Bottom shell of a folding toy quadcopter; the craft lands on it. Millimetres: x from the centre line, y rearward from the hinges, z from the ground.

- Deck above: seam z 14.7, 29 wide, y −28.1 to 27.8. Its 1.0 floor snaps on and must come off again.
- Two front arms: barrels bored 5.9, 7.9 tall, pivots (±20.5, 0), from z 6.7. Beams 7 wide swing 43°, starting 37.5° off the flank. The open stop takes 4 N acting 35.7 from the pivot.
- Posts, 3.4 at the foot, end at z 8.0; 1.7 × 8 screws pull them from below.
- Front motors' leads: two of 0.7 a side, round the outside of the barrel at z 10.7 to 12.1, in at y 4.5 and up through the deck at x ±12.5.
- Lens barrel 7.4, axis z 14.7; the camera's body behind it is 8.0 square, y −25.6 to −21.4.
- Battery pack 20.1 wide, z 5.55 to 14.55, slides from the tail to y −15.3. Catch window: 8.0 × 7.3 from y 16.3.
- Battery socket 5.2 × 3.0 at x 5.8, y −23.2 to −17.0, z 8.05.
- No side cores. 200,000 a year.

At 200,000 a year this is an ABS injection moulding, and every feature has to leave the mould up or down. The lens hole is therefore a half round, open at the seam, and the tail is open for the pack.

Each arm turns on a tube of 5.7 mm that fills the 8.0 mm between ledge and deck, so the arm stands alone before the deck goes on. The post enters the tube, and 1 mm of floor lies between its foot and the screw's head.

On the open stop 4 N × 35.7 mm becomes about 28 N at the jamb. A buttress thickens the 1.0 mm housing wall to about 1.7 mm at the root.

Four hooks hold the deck. They are 1.0 mm thick, spring by 0.45 mm over 10.4 mm and see 0.6 % strain. Steel shapes each barb through a square hole in the bevel, and a blade through that hole frees the hook. Two rails guide the pack, and ribs at the front stop it. Four wedges, 4.5 mm tall, are the feet. Each is hollowed from above and from below. The core from above ends 3.0 mm behind the upright face; alone it would leave solid ABS up to 2.8 mm thick on a 1.0 mm shell, which would sink and slow the cooling. A second pocket therefore enters the sloping face from below: 1.05 mm wide, from 4.0 mm behind the upright face to the wedge's end, and up to z 4.5. It leaves a 1.0 mm web behind the core and cheeks of 0.8 to 1.0 mm.

The part in FreeCAD (millimetres):

```python
"""Belly."""

import math
import FreeCAD as App
import Part
from FreeCAD import Vector

WALL, RIB = 1.0, 1.3
FLANK = 1.1
DRAFT = 1.0
FINE_DRAFT = 0.6  # bores, ribs and hooks
SHUT_DRAFT = 3.0  # where steel shuts on steel
LEAD_IN = 0.3
LATCH_PLAY = 0.15  # behind a barb
GAP = 0.1  # between mouldings that only lie against each other
BELLY_Z = 4.5
SEAM_LOW, SEAM_MID = 14.7, 21.0
LOWER_HALF = 14.5
NOSE_Y, TAIL_Y = -28.1, 27.8
CORNER_X, CORNER_Y, CORNER_ANGLE = 10.9, -26.1, 36  # the facet between nose and flank
TAIL_CORNER_X, TAIL_CORNER_ANGLE = 12.3, 45
BEVEL_ANGLE, NOSE_ROUND = 27, 2.0  # round the belly
BEZEL_D, BEZEL_Y, LENS_HOLE = 12.0, -30.0, 7.6
FOOT_X, FOOT_W = 7.4, 2.9
FOOT_Y, FOOT_TIP, FOOT_ROOT = 15.0, 3.3, 7.0  # upright face, length at the floor, length at the belly
HOLE_YS, HOLE_W, HOLE_X, HOLE_TOP = (-18.5, 20.3), 5.0, 11.5, 8.4  # square holes under the belly's hooks
HOOK_W, BARB = 3.4, 0.45
HOOK_CATCH = SEAM_LOW + WALL + LATCH_PLAY
DIMPLE_YS, DIMPLE_D, DIMPLE_DEPTH = (-22.5, 13.0), 2.8, 0.15  # round marks in the belly
CATCH_W, CATCH_Y = 8.0, (16.3, 23.6)  # window of the battery catch
PIVOT_X = 20.5
OPEN = 37.5
FOLD = 43
LEDGE_UNDER, LEDGE_Z, STOREY = 5.6, 6.7, 9.3
HOUSING_R = 6.3
HOUSING_Y = 8.7
RIM_INSET, RIM_W, RIM_H = 0.5, 1.1, 0.5
WELL_D, WELL_SEAT, COLLAR_D, COLLAR_H = 4.1, 7.0, 6.0, 0.9
JOURNAL_D = 5.7
JOURNAL_H = SEAM_LOW - LEDGE_Z
POST_D, POST_FOOT = 3.7, WELL_SEAT + 1
HINGE_SCREW = 1.7
BUTTRESS_R, BUTTRESS_X, BUTTRESS_H, BUTTRESS_LEAN = 4.5, 3.0, 5.0, 9  # behind the open stop: from the pivot to its foot and to its end; height; slope
BEAM_W = 7.0
TRAY_HALF = 10.05
TRAY_Y = -15.3
TRAY_Z, TRAY_PLAY = BELLY_Z + WALL + 0.05, 0.15  # play: beside and above it
TRAY_FLOOR, TRAY_RIM = TRAY_Z + WALL, SEAM_LOW - TRAY_PLAY - WALL
RAIL_Y, RAIL_H, SCREEN_Y = 16.5, 3.0, (0.0, 9.5)  # rear end and height of the rails; where they rise to the deck
PLUG_X, PLUG_W, PLUG_H, PLUG_KEY = 5.8, 5.2, 3.0, 1.0
PLUG_Z = TRAY_FLOOR + PLUG_H / 2
SOCKET_Y = (-23.2, -17.0)
GROOVE_W, GROOVE_DEPTH, SOCKET_GROOVE = FLANK + GAP, 0.4, -21.5  # the finger grooves in the sides of the battery's plug and socket, by which they are held
CAMERA_W = 8.0


def tan(degrees):
    return math.tan(math.radians(degrees))


def turned(point, degrees):
    x, y = point
    c, s = math.cos(math.radians(degrees)), math.sin(math.radians(degrees))
    return x * c - y * s, x * s + y * c


def polygon(points):
    return Part.Face(Part.makePolygon([*points, points[0]]))


def narrowed(points, inset):
    """A counter-clockwise outline with every side moved in."""
    moved = []
    for i, (x, y) in enumerate(points):
        last, following = points[i - 1], points[(i + 1) % len(points)]
        a = Vector(x - last[0], y - last[1], 0).normalize()
        b = Vector(following[0] - x, following[1] - y, 0).normalize()
        k = inset / (1 + a.dot(b))
        moved.append((x - (a.y + b.y) * k, y + (a.x + b.x) * k))
    return moved


def frustum(start, end, z0, z1):
    """A flat-sided solid from one outline at z0 to another at z1."""
    a = [Vector(x, y, z0) for x, y in start]
    b = [Vector(x, y, z1) for x, y in end]
    sides = [polygon([a[i - 1], a[i], b[i], b[i - 1]]) for i in range(len(a))]
    return Part.Solid(Part.Shell([polygon(a), polygon(b), *sides]))


def drafted(points, z0, z1, draft=DRAFT):
    """The outline, true to size at z0, drawn to z1 and narrowing on the way."""
    return frustum(points, narrowed(points, abs(z1 - z0) * tan(draft)), z0, z1)


def slab(x, y, z, draft=0):
    """A block between pairs of coordinates; with draft it narrows from the first z to the second."""
    (x0, x1), (y0, y1) = sorted(x), sorted(y)
    return drafted([(x0, y0), (x1, y0), (x1, y1), (x0, y1)], *z, draft)


def pin(d, z0, z1, at=(0, 0), draft=FINE_DRAFT):
    """A boss or cored hole, d across at z0."""
    tip = d / 2 - abs(z1 - z0) * tan(draft)
    x, y = at
    profile = polygon([Vector(x, y, z0), Vector(x - d / 2, y, z0), Vector(x - tip, y, z1), Vector(x, y, z1)])
    return profile.revolve(Vector(x, y, 0), Vector(0, 0, 1), 360)


def lead_in(d, z, way, at=(0, 0)):
    """The chamfer at the mouth of a hole that runs up (way 1) or down (way -1) from z."""
    return pin(d + 2 * LEAD_IN, z, z + way * (LEAD_IN + GAP), at, 45)


def across(points, y, width):
    """A profile in x and z, drawn along y."""
    return polygon([Vector(x, y - width / 2, z) for x, z in points]).extrude(Vector(0, width, 0))


def blade(x, y, z, face):
    """Steel that reaches through a window to an undercut. Its side at x = face forms plastic; the other three shut on steel."""
    other = x[x[0] == face]
    way = math.copysign(1, other - face)
    steel = slab((other, face - 5 * way), y, z, SHUT_DRAFT)
    return steel.common(slab((face, other + 5 * way), (min(y) - 1, max(y) + 1), z, FINE_DRAFT))


def about(middle, width):
    return middle - width / 2, middle + width / 2


def both(solid):
    """A feature of the left side, and its mirror image on the right."""
    return [solid, solid.mirror(Vector(0, 0, 0), Vector(1, 0, 0))]


def plan(half, inset=0.0):
    """The fuselage from above, at the lowest seam."""
    side = [(CORNER_X, CORNER_Y), (half, CORNER_Y + (half - CORNER_X) * tan(CORNER_ANGLE)), (half, TAIL_Y - (half - TAIL_CORNER_X) * tan(TAIL_CORNER_ANGLE)), (TAIL_CORNER_X, TAIL_Y)]
    return narrowed([(0, NOSE_Y), *side, *[(-x, y) for x, y in reversed(side)]], inset)


def rounding(solid, edge, width):
    """A cutter that rounds a straight edge and runs out past its ends, so that neighbours meet in a mitre."""
    at = edge.CenterOfMass
    along = (edge.Vertexes[1].Point - edge.Vertexes[0].Point).normalize()
    faces = [face for face in solid.Faces if any(edge.isSame(e) for e in face.Edges)]
    normals = [face.normalAt(0, 0) for face in faces]
    ways = [normal.cross(along) for normal in normals]
    a, b = [way * math.copysign(width, way.dot(face.CenterOfMass - at)) for way, face in zip(ways, faces)]
    start, out = at - along * 20, normals[0] + normals[1]
    arc = Part.Arc(start + a, start + (a + b) * (1 / 3), start + b).toShape()
    rest = Part.makePolygon([start + b, start + b + out, start + a + out, start + a])
    return Part.Face(Part.Wire([arc, *rest.Edges])).extrude(along * 40)


def belly_form(wall=0.0):
    """The belly as one solid; with a wall, the room inside it."""
    floor = BELLY_Z + wall
    form = drafted(plan(LOWER_HALF, wall * FLANK / WALL), SEAM_LOW, floor)
    foot = max(v.X for v in form.Vertexes if v.Z < floor + GAP and v.Y < CORNER_Y + 2)  # the bevel starts at the nose's corner
    rise = floor + 10 * tan(BEVEL_ANGLE)
    form = form.common(across([(-foot, floor), (foot, floor), (foot + 10, rise), (foot + 10, SEAM_MID), (-foot - 10, SEAM_MID), (-foot - 10, rise)], 0, 80))
    chin = [e for e in form.Edges if e.CenterOfMass.y < CORNER_Y + 4 and e.CenterOfMass.z < floor + 2 and e.CenterOfMass.x > 0]
    return form.cut([cutter for edge in chin for cutter in both(rounding(form, edge, NOSE_ROUND - 1.4 * wall))])


def bezel():
    """The ring round the lens, up to the lowest seam, which splits it."""
    ring = Part.makeCylinder(BEZEL_D / 2, NOSE_Y + 1.6 - BEZEL_Y, Vector(0, BEZEL_Y, SEAM_LOW), Vector(0, 1, 0))
    return ring.common(slab((-BEZEL_D, BEZEL_D), (BEZEL_Y, 0), (SEAM_LOW, 0), DRAFT))


def lens_bore():
    return Part.makeCylinder(LENS_HOLE / 2, 6, Vector(0, NOSE_Y - 3, SEAM_LOW), Vector(0, 1, 0))


def housing(inset, inner, z0, z1, draft=DRAFT):
    """The left hinge housing: a round end and two tangents, which run in to x = inner."""
    angle = math.degrees(math.atan2(HOUSING_Y, LOWER_HALF - PIVOT_X) - math.acos(HOUSING_R / math.hypot(LOWER_HALF - PIVOT_X, HOUSING_Y)))
    plans = []
    for lost in (0, abs(z1 - z0) * tan(draft)):
        x, y = turned((HOUSING_R - inset - lost, 0), angle)
        root = y + (PIVOT_X + x - inner - lost) / tan(angle)
        plans.append([(PIVOT_X, 0), (PIVOT_X + x, y), (inner + lost, root), (inner + lost, -root), (PIVOT_X + x, -y)])
    start, end = plans
    profile = polygon([Vector(PIVOT_X, 0, z0), Vector(*start[-1], z0), Vector(*end[-1], z1), Vector(PIVOT_X, 0, z1)])
    round_end = profile.revolve(Vector(PIVOT_X, 0, 0), Vector(0, 0, 1), 2 * angle)
    return frustum(start, end, z0, z1).fuse(round_end).removeSplitter()


def arm_window(end, floor):
    """What the beam of the left front (end -1) or rear (end 1) arm sweeps; its jambs are the arm's stops."""
    half, reach = BEAM_W / 2 + 0.05, HOUSING_R + 6
    opened, folded = 90 - OPEN, 90 - OPEN + FOLD
    corners = [turned((0, -half), opened), turned((reach, -half), opened), turned((reach, half), folded), turned((0, half), folded)]
    return drafted([(PIVOT_X + x, end * y) for x, y in corners[::end]], floor + SEAM_LOW - LEDGE_Z, floor, FINE_DRAFT)


def buttress(end, floor):
    """It thickens the left housing's wall behind the jamb of the open stop: most at the root, and not where the leads pass."""
    top = floor + BUTTRESS_H
    pad = slab((PIVOT_X + BUTTRESS_X, PIVOT_X + HOUSING_R), (end * BUTTRESS_X, -end * HOUSING_R), (floor, top), FINE_DRAFT)
    pad = pad.common(pin(2 * HOUSING_R - WALL, floor, top, (PIVOT_X, 0), 0))
    return pad.cut(pin(2 * BUTTRESS_R, floor, top, (PIVOT_X, 0), -BUTTRESS_LEAN))


def hook_pocket(y):
    """The square hole in the bevel, and the steel that rises through it to the underside of a hook's barb."""
    flank = LOWER_HALF - FLANK - 0.2
    steel = slab((HOLE_X, LOWER_HALF + 2), about(y, HOLE_W), (BELLY_Z, HOLE_TOP), SHUT_DRAFT)
    return steel.fuse(blade((HOLE_X, flank), about(y, HOLE_W), (BELLY_Z, HOOK_CATCH), flank)).removeSplitter()


def hook_face(z):
    return HOLE_X + (z - BELLY_Z) * tan(SHUT_DRAFT)


def belly_hook(y):
    foot, catch = BELLY_Z + WALL / 2, HOOK_CATCH
    x0, x1 = hook_face(foot), hook_face(catch)
    tip = x1 + GAP + BARB
    hook = across([(x0 - WALL, foot), (x0, foot), (x1, catch), (tip, catch), (tip, catch + 0.4), (x1 - 0.2, catch + 1.7), (x1 - WALL, catch + 1.7), (x1 - WALL, catch)], y, HOOK_W)
    return hook.common(slab((0, PIVOT_X), about(y, HOOK_W), (foot, SEAM_MID), FINE_DRAFT))


def rounded_rectangle(x, y, z, r):
    (x0, x1), (y0, y1) = sorted(x), sorted(y)
    centres = [(x1 - r, y1 - r), (x0 + r, y1 - r), (x0 + r, y0 + r), (x1 - r, y0 + r)]
    arcs = [Part.makeCircle(r, Vector(cx, cy, z), Vector(0, 0, 1), 90 * i, 90 * i + 90) for i, (cx, cy) in enumerate(centres)]
    edges = []
    for arc, following in zip(arcs, arcs[1:] + arcs[:1]):
        edges += [arc, Part.makeLine(arc.Vertexes[-1].Point, following.Vertexes[0].Point)]
    return Part.Wire(edges)


def foot(end):
    """A wedge whose upright face looks toward the middle of the craft."""
    lean = BELLY_Z * tan(2)
    sections = []
    for z, near, far, w in ((0, FOOT_Y + lean, FOOT_Y + FOOT_TIP, FOOT_W - 2 * lean), (BELLY_Z, FOOT_Y, FOOT_Y + FOOT_ROOT, FOOT_W)):
        sections.append(rounded_rectangle(about(FOOT_X, w), (end * near, end * far), z, 0.4))
    wedge = Part.makeLoft(sections, True, True)
    # A pocket from below into the sloping face; a web stays between it and the core
    return wedge.cut(slab(about(FOOT_X, 1.05), (end * (FOOT_Y + FOOT_TIP - 0.3 + WALL), end * (FOOT_Y + FOOT_ROOT + 1)), (0, BELLY_Z + GAP), FINE_DRAFT))


def foot_core(end):
    return slab(about(FOOT_X, 1.05), (end * (FOOT_Y + WALL), end * (FOOT_Y + FOOT_TIP - 0.3)), (BELLY_Z + WALL, WALL + 0.4), FINE_DRAFT)


def tail_opening():
    return slab(about(0, 2 * (TRAY_HALF + TRAY_PLAY)), (TAIL_Y - 3, TAIL_Y + 3), (SEAM_LOW, BELLY_Z + WALL), FINE_DRAFT)


def catch_window():
    return slab(about(0, CATCH_W), CATCH_Y, (BELLY_Z, BELLY_Z + WALL))


def screw_well():
    """Counterbore and clearance hole of the left hinge screw."""
    return pin(WELL_D, LEDGE_UNDER - COLLAR_H, WELL_SEAT, (PIVOT_X, 0)).fuse(pin(HINGE_SCREW + 0.2, WELL_SEAT, POST_FOOT, (PIVOT_X, 0), 0))


def journal(floor):
    """The tube that a left arm turns on. It holds the arm upright before the hinge is closed, and the post runs inside it, away from the leads."""
    tube = pin(JOURNAL_D, floor, floor + JOURNAL_H, (PIVOT_X, 0), 0.5)
    return tube.makeChamfer(LEAD_IN, [e for e in tube.Edges if e.CenterOfMass.z > floor + JOURNAL_H - GAP])


def post(play=0.0):
    """The left post, which comes down through the deck; with play, its bore."""
    return pin(POST_D + play, SEAM_LOW + STOREY, POST_FOOT, (PIVOT_X, 0), 0.5)


def post_mouth(z):
    return lead_in(POST_D + GAP - 2 * (SEAM_LOW + STOREY - z) * tan(0.5), z, -1, (PIVOT_X, 0))


def rail():
    """The left guide of the battery pack. Beside the hinge it rises to the deck, and screens the front motor's leads from the pack."""
    floor = BELLY_Z + WALL / 2
    x = TRAY_HALF + TRAY_PLAY - (TRAY_RIM - floor) * tan(FINE_DRAFT)
    guide = drafted([(x, TRAY_Y + 1), (x + RIB, TRAY_Y + 1), (x + RIB, RAIL_Y), (x + 0.5, RAIL_Y), (x, RAIL_Y - 1.5)], floor, TRAY_Z + RAIL_H, FINE_DRAFT)
    guide = guide.fuse(slab((x, x + RIB), SCREEN_Y, (floor, SEAM_LOW - GAP), FINE_DRAFT)).removeSplitter()
    return guide.common(belly_form(WALL / 3))


def connector_slot(y):
    """A slot whose edges lie in the finger grooves of plug or socket; its keyed floor takes them one way up only."""
    w, key = PLUG_W - 2 * GROOVE_DEPTH + GAP, PLUG_KEY - GROOVE_DEPTH
    (x0, x1), lean = about(PLUG_X, w), (SEAM_LOW - TRAY_FLOOR) * tan(FINE_DRAFT)
    return across([(x0 + key, TRAY_FLOOR), (x1 - key, TRAY_FLOOR), (x1, TRAY_FLOOR + key), (x1 + lean, SEAM_LOW), (x0 - lean, SEAM_LOW), (x0, TRAY_FLOOR + key)], y, 2 * GROOVE_W)


floor, under = BELLY_Z + WALL, LEDGE_UNDER
rim = housing(RIM_INSET, HOLE_X, under, under - RIM_H, 0)
rim = rim.cut(housing(RIM_INSET + RIM_W, HOLE_X - 1, under, under - RIM_H, 0))
rim = rim.fuse(pin(COLLAR_D, under, under - COLLAR_H, (PIVOT_X, 0)))

belly = belly_form().fuse(bezel()).removeSplitter()
belly = belly.fuse(both(housing(0, HOLE_X, SEAM_LOW, under))).removeSplitter()
belly = belly.fuse(both(rim)).removeSplitter()
belly = belly.fuse([solid for end in (-1, 1) for solid in both(foot(end))]).removeSplitter()
belly = belly.cut(belly_form(WALL))
belly = belly.cut(both(housing(WALL, HOLE_X, SEAM_LOW, LEDGE_Z)))
belly = belly.fuse(both(buttress(-1, LEDGE_Z))).removeSplitter()
belly = belly.cut(both(arm_window(-1, LEDGE_Z)))
belly = belly.cut([lens_bore(), tail_opening(), *both(foot_core(-1)), *both(foot_core(1))])
belly = belly.cut([catch_window(), *[pin(DIMPLE_D, BELLY_Z, BELLY_Z + DIMPLE_DEPTH, (0, y), 45) for y in DIMPLE_YS]])
# Journals of the front arms, with the wells of the hinge screws
belly = belly.fuse(both(journal(LEDGE_Z))).removeSplitter()
belly = belly.cut(both(screw_well()) + both(post(GAP)) + both(post_mouth(SEAM_LOW)))
# Four hooks that hold the deck; with the battery out, a blade frees each through its square hole
for y in HOLE_YS:
    pad = slab((LOWER_HALF - FLANK - 0.5, LOWER_HALF - FLANK / 2), about(y, HOLE_W + 0.6), (floor, SEAM_LOW), FINE_DRAFT)
    belly = belly.fuse(both(pad.common(belly_form(WALL / 2)))).removeSplitter()
    belly = belly.cut(both(hook_pocket(y)))
    belly = belly.fuse(both(belly_hook(y))).removeSplitter()
belly = belly.fuse(both(rail())).removeSplitter()
# Two ribs that the camera slides on, and a third: their ends stop the pack
end, (inner, outer) = TRAY_Y + (TRAY_RIM - floor) * tan(FINE_DRAFT), about(PLUG_X, PLUG_W + 0.6)
camera_rib = slab((inner - RIB, inner), (NOSE_Y, end), (floor - 0.3, SEAM_LOW - CAMERA_W / 2), FINE_DRAFT).common(belly_form(WALL / 2))
belly = belly.fuse(both(camera_rib)).removeSplitter()
belly = belly.fuse(slab((outer, outer + RIB), (SOCKET_Y[0], end), (floor, PLUG_Z + PLUG_H / 2), FINE_DRAFT)).removeSplitter()
# Between them, a web that takes the battery socket's push and pull, and a sill under its mouth
span = (inner - RIB / 2, outer + RIB / 2)
web = slab(span, about(SOCKET_GROOVE, GROOVE_W - GAP), (floor, PLUG_Z + PLUG_H / 2), FINE_DRAFT).cut(connector_slot(SOCKET_GROOVE))
belly = belly.fuse(web).removeSplitter()
belly = belly.fuse(slab(span, (-FOOT_Y - FOOT_TIP - RIB, -FOOT_Y - FOOT_TIP), (floor, TRAY_FLOOR))).removeSplitter()

result = belly
Part.show(result)
```
